We need the shield that closes the rear of a fan-cooled motor and carries its rear bearing. Zero is the end face of the motor frame; positive is outwards.

- Frame: bore 106 mm, outside 114. Four M5 tie rods on a 126 mm circle, on the diagonals, screw 7.5 mm into the shield from the frame side and clamp the motor together.
- Bearing: 40 mm outside, from -9 to +3. It must slide as the shaft warms; a wave washer of about 90 N pushes it from behind and needs 2 mm. Radial load about 250 N.
- Shaft seal 28 x 6 outside the bearing.
- Winding end: a ring from 66 to 89 mm across, reaching zero.
- Cowl: 143.6 mm across inside, held by four radial M4 screws on the diagonals at +15. Cooling air flows forwards between cowl and shield.
- The fan starts at +24.
- Air gap 0.25 mm; hosed down; 3,000 a year.

The shield is a dished disc in sand-cast grey iron, stiff enough to hold a 0.25 mm air gap. Its 105.96 mm spigot and its bearing seat are turned in one chucking, so they share an axis.

The disc stays at the frame's 114 mm, which leaves a ring almost 15 mm wide for cooling air. Only four lugs on the diagonals cross it. Each lug does two jobs: it takes a tie rod from the front, and a cowl screw from the side. The screw holes at +15 pass about 1 mm behind the ends of the rod holes. The lugs are turned to 143.6 mm, so the cowl sits on them, and end at +21, 3 mm before the fan.

The bearing's hub reaches inwards through the winding ring, with a 6 mm wall. Its bore runs on to +5, which gives the wave washer its 2 mm. Around the hub the disc is hollowed to leave 5 mm behind the winding.

The part in CadQuery (millimetres):

```python
"""Rear shield."""

from math import radians, tan
import cadquery as cq

SLIP = 0.04
LEAD_IN = (0.7, 1.2)
B6203 = (17, 40, 12)
REAR_SEAL = (17, 28, 6)
ROD_TAP = (4.2, 11, 5, 9)
SHORT_TAP = (3.3, 10, 4, 8.5)
FRAME_Y, FRAME_LENGTH, FRAME_D, FRAME_BORE = 204, 148, 114, 106
REAR_Y = FRAME_Y + FRAME_LENGTH
ROD_RADIUS = 63
EAR_WIDTH = 14
SPIGOT_LENGTH = 4
REAR_BEARING_Y = 343
WAVE_GAP = 2
COWL_FLATS = 146
COWL_SHEET = 1.2
COWL_SCREW_Y = 367  # set back behind the tie rods' threads


def turned(profile):
    """The solid of a closed profile of (radius, z) about Z."""
    return cq.Workplane("XZ").polyline(profile).close().revolve(360, (0, 0, 0), (0, 1, 0))


def drilled(core, depth, thread, thread_depth):
    """What a 140 degree drill, and a tap after it, take out below z = 0."""
    return turned([(0, 0), (thread / 2, 0), (thread / 2, -thread_depth), (core / 2, -thread_depth), (core / 2, -depth), (0, -depth - core / 2 * tan(radians(20)))])


def lead_in(d, chamfer=LEAD_IN):
    """What a chamfer takes from the mouth of a bore that lies below z = 0."""
    wide, long = chamfer
    return turned([(0, 0), (d / 2 + wide, 0), (d / 2 - wide, -2 * long), (0, -2 * long)])


def on_diagonals(solid):
    """Four copies of a solid that lies on the X axis, one on each diagonal."""
    copies = cq.Workplane("XY")
    for k in range(4):
        copies = copies.add(solid.rotate((0, 0, 0), (0, 0, 1), 45 + 90 * k))
    return copies


def ears(start, end, radius, taper=0):
    """Four lugs on the diagonals, for the tie rods."""
    ear = (
        cq.Workplane("XY", origin=((radius + 50) / 2, 0, start))
        .rect(radius - 50 - 2 * 3, EAR_WIDTH - 2 * 3)
        .offset2D(3)
        .extrude(end - start, taper=taper)
    )
    return on_diagonals(ear)


REAR_SEAT = REAR_BEARING_Y + B6203[2] + WAVE_GAP - REAR_Y
REAR_HUB, LUG_LENGTH = REAR_BEARING_Y - REAR_Y - 1, COWL_SCREW_Y + 6 - REAR_Y


def rear_shield_casting():
    """The rear shield before drilling; the boss on its back is for the chuck."""
    hub, spigot, seat, back = REAR_HUB, FRAME_BORE / 2 - SLIP / 2, B6203[1] / 2, REAR_SEAT + REAR_SEAL[2]
    shield = turned([(0, back), (21, back), (22, LUG_LENGTH), (29, LUG_LENGTH), (29.5, back + 2), (32, back), (50, back), (FRAME_D / 2 - 0.2, REAR_SEAT + 2), (FRAME_D / 2, REAR_SEAT),
                     (FRAME_D / 2 - REAR_SEAT / 40, 0), (spigot, 0), (spigot, -SPIGOT_LENGTH), (47.5, -SPIGOT_LENGTH), (47, 2), (44, REAR_SEAT), (30, REAR_SEAT), (27, 2), (26, hub),
                     (seat, hub), (seat, REAR_SEAT), (0, REAR_SEAT)])
    for end in (0, LUG_LENGTH):
        shield = shield.union(ears(REAR_SEAT, end, COWL_FLATS / 2 + 1.5, 1.5))
    return shield


cowl_radius = COWL_FLATS / 2 - COWL_SHEET
cowl_seat = cq.Workplane("XY").circle(80).circle(cowl_radius).extrude(LUG_LENGTH)
seal_bore = cq.Workplane("XY").circle(REAR_SEAL[1] / 2).extrude(20)
rod_hole = drilled(*ROD_TAP).rotate((0, 0, 0), (1, 0, 0), 180).translate((ROD_RADIUS, 0, 0))
cowl_hole = drilled(*SHORT_TAP).rotate((0, 0, 0), (0, 1, 0), 90).translate((cowl_radius, 0, COWL_SCREW_Y - REAR_Y))

result = (
    rear_shield_casting()
    .cut(cowl_seat)
    .cut(seal_bore)
    .cut(lead_in(REAR_SEAL[1]).translate((0, 0, REAR_SEAT + REAR_SEAL[2])))
    .cut(lead_in(B6203[1]).rotate((0, 0, 0), (1, 0, 0), 180).translate((0, 0, REAR_HUB)))
    .cut(on_diagonals(rod_hole))
    .cut(on_diagonals(cowl_hole))
)
```
